Please draw the narrow front panel that carries the stop and reset buttons on a hospital cabinet. Measure up from its lower edge and in from its outer edge.

- Buttons: two 22.5 mm panel holes, 50 in, at 1,071 and 1,124 up. Their ring nuts are 27 mm across flats.
- Behind it: a post from 1.5 to 31.5 in.
- Top: a roof plate at 1,184.5 up, with M3 threads 18 behind the front face, at 47 and 87 in.
- Foot: a plate with a 4.5 mm hole, 67 in and 20 up; no screw head may show here.
- Next panel: starts 107.5 in; leave a 3 mm gap.
- The side panel lifts out past the top outer corner and needs 3 mm there.

People will slap the stop button. 100 a year.

The strip is 1.5 mm DC01, laser-cut and bent once. It is 104.5 mm wide, which leaves the 3 mm gap. The top folds back into a 28 mm lip that lies on the roof, with two 3.4 mm holes for the M3 screws. The lip starts 3 mm in from the outer edge, so the side panel can lift past.

At the foot a 4 mm hole is reamed for a self-clinching M4 stud, pressed in and painted over, with its nut behind the plate. A plain stud would slip through. Nothing shows but the flush head.

The ring nuts' corners reach 15.6 mm from the buttons' centre, to 34.4 mm in, so they clear the post by 2.9. A slap on the stop button lands about 60 mm below the lip and beside the post, where the thin sheet is best backed.

The model, in build123d:

```python
"""Button strip, drawn where it hangs: x runs back into the cabinet, y across from its middle, z up from the floor.
The front face lies at x = 1002, the brief's outer edge at y = -272 (inward is +y) and its lower edge at z = 157."""

from build123d import *

SKIN = 1.5
FRONT = 1002
HALF = 272
PANEL_Z = 157
PANEL_TOP = 1343
LIP = 28
STUD_Z = 177
NEAR_SEAM = -166
SEAM = 3
BUTTON_Y, STOP_Z, RESET_Z, BUTTON_HOLE = -222, 1281, 1228, 22.5  # IEC 60947-5-1 panel hole
FRONT_STUD_YS = (-205, -120, 10)
ROOF_SCREW = 18  # from the skin to the screws in its top lip
NEAR_TOP_YS = (-225, -185)
MIN = Align.MIN
MID = Align.CENTER
CUT = Mode.SUBTRACT
CLEAR = {3: 3.4, 4: 4.5, 5: 5.5, 6: 6.6, 8: 9, 10: 11, 12: 13.5, 16: 17.5}
POINT = 0.3  # height of a 118 degree drill point, in diameters
X = Vector(1, 0, 0)
Z = Vector(0, 0, 1)


def facing(point, way):
    """A place at the point whose z looks that way."""
    return Plane(point, z_dir=way).location


def slab(xs, ys, zs, mode=Mode.ADD):
    """A block between two x, two y and two z."""
    with Locations((min(xs), min(ys), min(zs))):
        Box(abs(xs[1] - xs[0]), abs(ys[1] - ys[0]), abs(zs[1] - zs[0]), align=MIN, mode=mode)


def rod(points, way, d, length, mode=Mode.ADD):
    """Cylinders that run that way from the points."""
    with Locations(*[facing(p, way) for p in points]):
        Cylinder(d / 2, length, align=(MID, MID, MIN), mode=mode)


def drill(points, way, d, depth, blind=False):
    """Holes from the points, that way; a blind one ends in the drill's point."""
    rod([Vector(p) - Vector(way) * 0.5 for p in points], way, d, depth + (0.5 if blind else 1), CUT)
    if blind:
        with Locations(*[facing(Vector(p) + Vector(way) * depth, way) for p in points]):
            Cone(d / 2, 0, POINT * d, align=(MID, MID, MIN), mode=CUT)


def flange(a, b, out, up, t, leg, r=None):
    """A square bend and its leg. a to b is the sheet's outer edge where the bend starts; the leg stands leg high toward up."""
    r = t if r is None else r
    big, run = r + t, Vector(b) - Vector(a)
    with BuildSketch(Plane(a, x_dir=out, z_dir=Vector(out).cross(Vector(up))), mode=Mode.PRIVATE) as section:
        with BuildLine():
            RadiusArc((0, 0), (big, big), -big)
            Polyline((big, big), (big, leg), (r, leg), (r, big))
            RadiusArc((r, big), (0, t), r)
            Line((0, t), (0, 0))
        make_face()
    extrude(section.sketch, run.length, dir=run.normalized())


FRONT_TOP_X = FRONT + ROOF_SCREW
LIP_Z = PANEL_TOP - 2 * SKIN
STUD_D = 4


def lip(a, b, inward, holes=(), leg=LIP, d=CLEAR[3]):
    """The top flange by which a panel hangs on the roof."""
    flange((*a, LIP_Z), (*b, LIP_Z), Z, inward, SKIN, leg)
    if holes:
        drill(level(holes, PANEL_TOP), -Z, d, SKIN)


def front_strip(ys, top_ys):
    slab((FRONT, FRONT + SKIN), ys, (PANEL_Z, LIP_Z))
    free = HALF - 2 * SKIN  # the side panel lifts past the lip's end
    lip((FRONT, max(ys[0], -free)), (FRONT, min(ys[1], free)), X, [(FRONT_TOP_X, y) for y in top_ys])


def level(points, z):
    return [(x, y, z) for x, y in points]


with BuildPart() as part:
    front_strip((-HALF, NEAR_SEAM - SEAM / 2), NEAR_TOP_YS)
    drill([(FRONT, BUTTON_Y, z) for z in (STOP_Z, RESET_Z)], X, BUTTON_HOLE, SKIN)
    drill([(FRONT, FRONT_STUD_YS[0], STUD_Z)], X, STUD_D, SKIN)

result = part.part
```
